A status light glows through a slot round a robot's body. This piece covers the LEDs at the front, and an equal one at the rear. The datum is on the ledge that forms the slot's floor, at the foot of the wall behind it and midway along the LED strip.

- The strip is 250 mm long and 10 high, stands 4 mm proud of the wall, and has its middle 22 mm above the ledge.
- The cover's rim, the slot's upper edge, is 40 mm above the ledge and further out.
- M4 screws go down through the ledge 100 mm to each side, 13 mm from the wall. They also hold the moulded ledge.
- A 16 mm square plug closes each end against stray light. Their M4 screws come from outside, 24 mm up, at -152 and +132 mm along.
- Room along the ledge: -165 to +155 mm.
- The light should look even, and the face survive wiping and knocks.
- 600 a year.

Even light needs distance and a milky wall. The glowing face stands 25 mm from the wall, which leaves 19 mm between the LEDs and its back.

An angle does both jobs: the upright glows, and the foot takes the screws. Its section is constant, so it is sawn from extruded opal polycarbonate and drilled, with no mould. Polycarbonate takes knocks that would crack acrylic.

The upright is 44 mm high and so ends 4 mm above the cover's rim, where its edge is out of sight. The foot is 20 mm deep and both legs are 2 mm thick. Two 4.5 mm holes in the foot let the ledge's own screws hold it.

The piece runs from -160 to +140 mm, inside the uneven room at its ends. A 4.5 mm hole 8 mm from each end takes the plug's screw.

CAD program (FreeCAD, mm):

```python
"""End diffuser.

The origin is on the ledge under the glowing face, 25 mm out from the brief's datum at the wall.
x runs along the ledge, to the right as seen from outside, y in toward the wall and z up.
"""

import FreeCAD as App
import Part
from FreeCAD import Vector

CLEAR = {3: 3.4, 4: 4.5, 5: 5.5, 6: 6.6}  # ISO 273 medium clearance holes
BAND_H = 44
BAND_FOOT = 20
BAND_T = 2
END_BAND = (-160, 140, (-100, 100))
BAND_HOLE = 12
BAND_PLUG, BAND_PLUG_Z = 16, 24  # a square plug closes each end of the front and rear bands; height of its screw
PLUG_SPOTS = [(END_BAND[0] + BAND_PLUG / 2, 0), (END_BAND[1] - BAND_PLUG / 2, 0)]


def band_section():
    """An opal angle: the upright glows, the foot is screwed down with the ledge."""
    return [(0, 0), (BAND_FOOT, 0), (BAND_FOOT, BAND_T), (BAND_T, BAND_T), (BAND_T, BAND_H), (0, BAND_H)]


def diffuser(start, end, screws, plugs=()):
    points = [Vector(start, y, z) for y, z in band_section()]
    band = Part.Face(Part.makePolygon(points + points[:1])).extrude(Vector(end - start, 0, 0))
    holes = [Part.makeCylinder(CLEAR[4] / 2, BAND_T + 2, Vector(x, BAND_HOLE, -1)) for x in screws]
    for x, y in plugs:
        holes.append(Part.makeCylinder(CLEAR[4] / 2, BAND_T + 2, Vector(x, y - 1, BAND_PLUG_Z), Vector(0, 1, 0)))
    return band.cut(holes)


result = diffuser(*END_BAND, PLUG_SPOTS)
Part.show(result)
```
